Two sealed bearings sit against a shoulder in an aluminium housing, and this part locks their outer rings in place. It takes the drive screw's thrust in one direction: 235 N in work and, if the table hits its far stop, no more than 3.4 kN.

Take the bearing's outer face as zero, positive outward. The outer ring is 28 mm outside; everything inside 24.4 mm is seal or turning ring and must not be touched. The housing has an M30 × 1 thread from 0.5 to 7, where its boss ends. Through the middle turns a 17 mm collar, 7.5 long, followed by a 22 mm lock nut. The part is tightened from the open end before collar and nut go on, with threadlocker. 5,000 a year.

This is a threaded ring with one true face, so it is turned from free-cutting steel bar, with nose and thread cut in one set-up to keep them square. It is then blackened.

Only the outer ring may be pressed. The nose is therefore a raised rim, 24.4 to 27.6 mm in diameter, with the face inside it set back 1 mm to clear the seal. At 3.4 kN the rim bears on 131 mm², about 26 MPa.

The ring is 7 mm long, flush with the boss and 0.5 mm short of the lock nut. Behind its chamfer 4.8 mm of full thread remains, which, with half its length counted as metal, sees about 16 MPa in shear under the same blow. The 17.5 mm bore leaves 0.25 mm round the turning collar.

Two 3 mm holes, 4 deep and 23 mm apart, take a pin spanner from the open end.

CAD program (build123d, mm):

```python
"""Bearing retainer."""

from build123d import *

RETAINER_D = 30
RETAINER_L = 7
RETAINER_BORE = 17.5
RETAINER_NOSE, RETAINER_RELIEF, RETAINER_STEP = 27.6, 24.4, 1
SPANNER_D, SPANNER_DEEP, SPANNER_HOLES = 3, 4, [(-11.5, 0), (11.5, 0)]

with BuildPart() as retainer:
    with BuildSketch(Plane.XZ):
        bore, relief, nose, r = (d / 2 for d in (RETAINER_BORE, RETAINER_RELIEF, RETAINER_NOSE, RETAINER_D))
        Polygon((bore, RETAINER_STEP), (relief, RETAINER_STEP), (relief, 0), (nose, 0), (nose, RETAINER_STEP),
                (r, RETAINER_STEP + r - nose), (r, RETAINER_L), (bore, RETAINER_L), align=None)
    revolve(axis=Axis.Z)
    with Locations(*[(x, y, RETAINER_L) for x, y in SPANNER_HOLES]):
        Hole(SPANNER_D / 2, SPANNER_DEEP)

result = retainer.part
```
